Design one blade of a two-blade folding rotor, 120 mm in diameter, that turns clockwise seen from above. It swings freely on a shoulder screw 5 mm from the motor shaft; the shoulder is 2.8 mm thick and 3.9 mm long and bottoms on the flat top of the motor, which is 18.4 mm across. The screw's head is 4.4 mm wide and 1.1 mm high. The other blade's screw stands 10 mm away. At 11,000 rpm each blade lifts about 0.5 N, and it must survive touching furniture and grass. A drone has four of this hand, so 400,000 are needed a year.

Thin, stiff and tough points to nylon with 30 % glass, injection moulded. The blade reaches 55 mm from its pivot. Seen from above it is widest, 14 mm, at 20 mm out and narrows to 3.4 mm at the tip; the pitch eases from about 18° to 13° as the speed rises outward. The section is cambered with a round nose, 1.3 mm thick at its widest chord and 0.9 mm at the tip, and tapers to a 0.2 mm trailing edge.

The boss is 6 mm wide and 4.9 mm high. Its 3.0 mm bore is 3.75 mm long under a counterbore for the head, so 0.15 mm of end play remains when the screw is tight. About 0.9 g centred 27 mm from the shaft pulls with 32 N at full speed. The boss has over 11 mm² beside the bore, so that is under 3 MPa. Near the root the blade lies high on the boss and passes clear over the motor's edge.

CAD program (build123d, mm):

```python
"""Propeller blade CW."""

import math
from build123d import *

PLAY = 0.2
BLADE_LENGTH = 55
BLADE_BOSS_D, BLADE_BOSS_HEIGHT = 6, 4.9
PIVOT_HEAD = 4.4
PIVOT_D = 2.8
PIVOT_LENGTH = 3.9
BLADE_PLAY = 0.15
BLADE_ROWS = [  # span; y and z of the leading edge; y and z of the trailing edge; thickness
    (1.6, 1.8, 3.1, -1.8, 2.6, 1.8), (4.5, 2.5, 3.4, -2.9, 2.2, 1.7), (8, 4.2, 4.0, -5.6, 1.1, 1.5), (13, 5.7, 4.4, -7.9, 0.0, 1.4),
    (20, 5.8, 4.4, -8.2, -0.1, 1.3), (29, 5.1, 3.9, -7.3, 0.1, 1.15), (38, 4.2, 3.1, -6.1, 0.2, 1.0), (46, 3.3, 2.4, -4.9, 0.2, 0.9),
    (51, 2.5, 1.8, -3.9, 0.2, 0.9), (BLADE_LENGTH, 0.9, 1.1, -2.5, 0.3, 0.9)]
BLADE_CAMBER, BLADE_EDGE = 0.045, 0.2  # of the chord; thickness of the trailing edge
BLADE_WALL, BLADE_TAIL = 0.8, 0.85  # the section thins to the least wall that fills, and tapers from there over this length
AEROFOIL_NOSE = [(0, 0), (0.02, 0.45), (0.09, 0.84), (0.27, 1)]  # share of the chord, share of the greatest thickness
SIDES = (1, -1)
UP = (Align.CENTER, Align.CENTER, Align.MIN)


def camber_point(row, t):
    """The point of a section's camber line at the share t of its chord."""
    span, lead_y, lead_z, trail_y, trail_z, thick = row
    return Vector(span, lead_y + t * (trail_y - lead_y), lead_z + t * (trail_z - lead_z) + 4 * t * (1 - t) * BLADE_CAMBER * (lead_y - trail_y))


def blade_section(row):
    """A cambered aerofoil with a round nose, and a tail that tapers to a thin trailing edge."""
    span, lead_y, lead_z, trail_y, trail_z, thick = row
    body = 1 - BLADE_TAIL / (lead_y - trail_y)
    stations = [*((t, share * thick) for t, share in AEROFOIL_NOSE), (0.62, BLADE_WALL + 0.62 * (thick - BLADE_WALL)), (1, BLADE_WALL)]
    upper, lower = ([camber_point(row, t * body) + Vector(0, 0, up * height / 2) for t, height in stations] for up in SIDES)
    steps = [math.sqrt(t) for t, height in stations]
    skin = Edge.make_spline(lower[:0:-1] + upper, parameters=[-step for step in steps[:0:-1]] + steps)
    tail = [upper[-1], *(camber_point(row, 1) + Vector(0, 0, up * BLADE_EDGE / 2) for up in SIDES), lower[-1]]
    return Wire([skin, *(Edge.make_line(a, b) for a, b in zip(tail, tail[1:]))])


def make_blade_ccw():
    with BuildPart() as blade:
        add(Solid.make_loft([blade_section(row) for row in BLADE_ROWS]))
        Cylinder(BLADE_BOSS_D / 2, BLADE_BOSS_HEIGHT, align=UP)
        fillet(blade.edges().filter_by(GeomType.CIRCLE).group_by(Axis.Z)[-1], 0.3)
        with Locations((0, 0, BLADE_BOSS_HEIGHT)):
            CounterBoreHole((PIVOT_D + PLAY) / 2, (PIVOT_HEAD + PLAY) / 2, BLADE_BOSS_HEIGHT - PIVOT_LENGTH + BLADE_PLAY)
    return blade.part


shape = make_blade_ccw()
plane = Plane.XZ

with BuildPart() as part:
    add(shape)
    mirror(about=plane, mode=Mode.REPLACE)

result = part.part
```
